A brush roller must drop out sideways from between its two bearing stubs, which stay where they are. You are designing the piece at each end of the roller's tube that makes this possible.

Datum is the tube's end; outward is positive. The tube is 38.1 mm outside and 34.1 inside, aluminium. A bristle sleeve of 38.3 mm bore slides off over this end. A 6 mm pin crosses sleeve, tube and your part at −15 mm. The stub, 15 mm in diameter with a flat along one side, starts at +3. A clamp 12.7 mm long, also from +3, presses on that flat; it has two 5.5 mm holes 25 mm apart, at +9.35. The fixed arm begins at +17.2.

Torque peaks at 8 N m, and an end may see 120 N. It runs wet. There are four per robot, 480 a year.

For the roller to leave sideways, the stub's seat must be open on one side, so the outer end is a half collar. I bore the 15 mm seat whole, 13.5 mm deep, and then mill half of the collar away. The remaining half keeps a true round seat, and the clamp closes it.

The rest is turned from 6061-T6. A 33.96 mm spigot goes 30 mm into the tube, with 0.07 mm all round for adhesive, and the 6 mm cross pin backs up the bond. At 8 N m the pin alone would carry 8,000 / 34.1 = 235 N at each side. The collar is 38.1 mm across, the tube's own diameter, so the bristle sleeve slides over it. It ends at +16 mm, 1.2 short of the arm.

Two M5 threads, 25 mm apart, take the clamp's screws. They leave 2.5 mm of metal beside the seat.

The model, in CadQuery:

```python
"""Roller plug. Bonded and pinned in the tube, here called the core, it ends in a half collar for the stub. Z runs outward from the robot's middle, and the tube's end lies at Z = 661."""

import cadquery as cq

PLATE_13 = 12.7
CORE_D = 38.1
CORE_BORE = 34.1
CORE_Y = 661
CORE_PIN_Y = 646
CORE_PIN_D = 6
PLUG_L = 30
CRADLE_START = 663.5
CRADLE_END = 677
CLAMP_SCREW_Y = 12.5
STUB_D = 15
STUB_START = 664

r, rim, start = CORE_BORE / 2 - 0.07, CORE_D / 2, CORE_Y - PLUG_L

plug = (
    cq.Workplane("XZ")
    .polyline([
        (0, start), (r - 1, start), (r, start + 1), (r, CORE_Y),
        (rim, CORE_Y), (rim, CRADLE_END - 0.5), (rim - 0.5, CRADLE_END), (0, CRADLE_END),
    ])
    .close()
    .revolve(360, (0, 0, 0), (0, 1, 0))
)

cradle = cq.Workplane("XY", origin=(0, 0, CRADLE_START))
plug = plug.cut(cradle.circle(STUB_D / 2).extrude(CRADLE_END - CRADLE_START))
plug = plug.cut(cradle.moveTo(CORE_D / 2, 0).rect(CORE_D, 2 * CORE_D).extrude(CRADLE_END - CRADLE_START))

clamp_screws = (
    cq.Workplane("YZ")
    .pushPoints([(s * CLAMP_SCREW_Y, STUB_START + PLATE_13 / 2) for s in (-1, 1)])
    .circle(5 / 2)
    .extrude(-rim)
)
core_pin = cq.Workplane("YZ").moveTo(0, CORE_PIN_Y).circle(CORE_PIN_D / 2).extrude(rim, both=True)
plug = plug.cut(clamp_screws).cut(core_pin)

result = plug
```
